A pneumatic unit has two cylinders of 16 mm bore, and in each a piston rod of 5.96 mm leaves through a gland that guides and seals it. Distances run inward from the cylinder's end face, where the bore has a seat 18 mm across and 1.6 mm deep and another part closes over it. A 12 x 2 mm O-ring seals the bore and a 6 x 1.5 mm one the rod. The gland also holds a polyurethane cushion, 10 x 6.5 x 3 mm, on which the piston's front face must stop at 11.5 mm. Pressure reaches 8 bar, or 138 N on the gland, and a 0.6 kg carriage can arrive at 260 mm/s. That makes 1,000 glands a year.

Since the rod slides in it, the gland is a bearing as well as a closure. I turn it from C360 brass, which runs well on steel and cuts cleanly. The 6 mm H7 bore is reamed in the same chucking as the 15.95 mm seat, so that rod and cylinder share one axis.

A flange 17.7 x 1.5 mm is trapped in the seat by the part that closes over it, so no thread is needed. The gland is 10 mm long. Its outer groove, 12.6 mm at the root, squeezes the large O-ring by 15%. The inner groove is 8.5 mm across and leaves (8.5 − 5.96)/2 = 1.27 mm for the 1.5 mm cord, also 15%. Between the two grooves 2 mm of brass remains.

The cushion lies 1.5 mm deep behind a 9.4 mm lip and stands 1.5 mm proud, which sets the stop at 11.5 mm.

The part in CadQuery (millimetres):

```python
"""Gland."""

import cadquery as cq

EDGE = 0.5
BORE, ROD_D = 16, 6
BORE_PLAY = 0.05
FLANGE_D, FLANGE_H = 17.7, 1.5
SEAL_ROOT = 12.6
SEAL_W = 2.65
SEAL_AT = 4
ROD_SEAL_ROOT = 8.5
ROD_SEAL_W = 2
ROD_SEAL_AT = 5
GLAND_L = 10
BUMPER_D = 10
BUMPER_SINK = 1.5
BUMPER_LIP_D, BUMPER_UNDERCUT = 9.4, 0.9


def turned(points):
    """A round piece about z, through (diameter, z) points."""
    return (
        cq.Workplane("XZ")
        .polyline([(d / 2, z) for d, z in points])
        .close()
        .revolve(360, (0, 0, 0), (0, 1, 0))
    )


def seal_groove(d, z):
    return [(d, z), (SEAL_ROOT, z), (SEAL_ROOT, z + SEAL_W), (d, z + SEAL_W)]


def closure(length):
    """Flange and sealed seat of a gland or plug; the cylinder's end face is z = 0."""
    seat = BORE - BORE_PLAY
    return [
        (FLANGE_D, 0),
        (FLANGE_D, FLANGE_H),
        (seat, FLANGE_H),
        *seal_groove(seat, SEAL_AT),
        (seat, length - EDGE),
        (seat - 2 * EDGE, length),
    ]


def bumper_seat(face):
    """A recess whose lip holds a bumper in."""
    floor = face - BUMPER_SINK
    lip = floor + BUMPER_UNDERCUT
    return turned([
        (0, floor),
        (BUMPER_D, floor),
        (BUMPER_D, lip),
        (BUMPER_LIP_D, lip),
        (BUMPER_LIP_D, face),
        (0, face),
    ])


rod_seal = cq.Workplane("XY", origin=(0, 0, ROD_SEAL_AT)).circle(ROD_SEAL_ROOT / 2).extrude(ROD_SEAL_W)

gland = (
    turned([(0, 0), *closure(GLAND_L), (0, GLAND_L)])
    .cut(bumper_seat(GLAND_L))
    .faces("<Z")
    .workplane(origin=(0, 0, 0))
    .hole(ROD_D)
    .cut(rod_seal)
)

result = gland
```
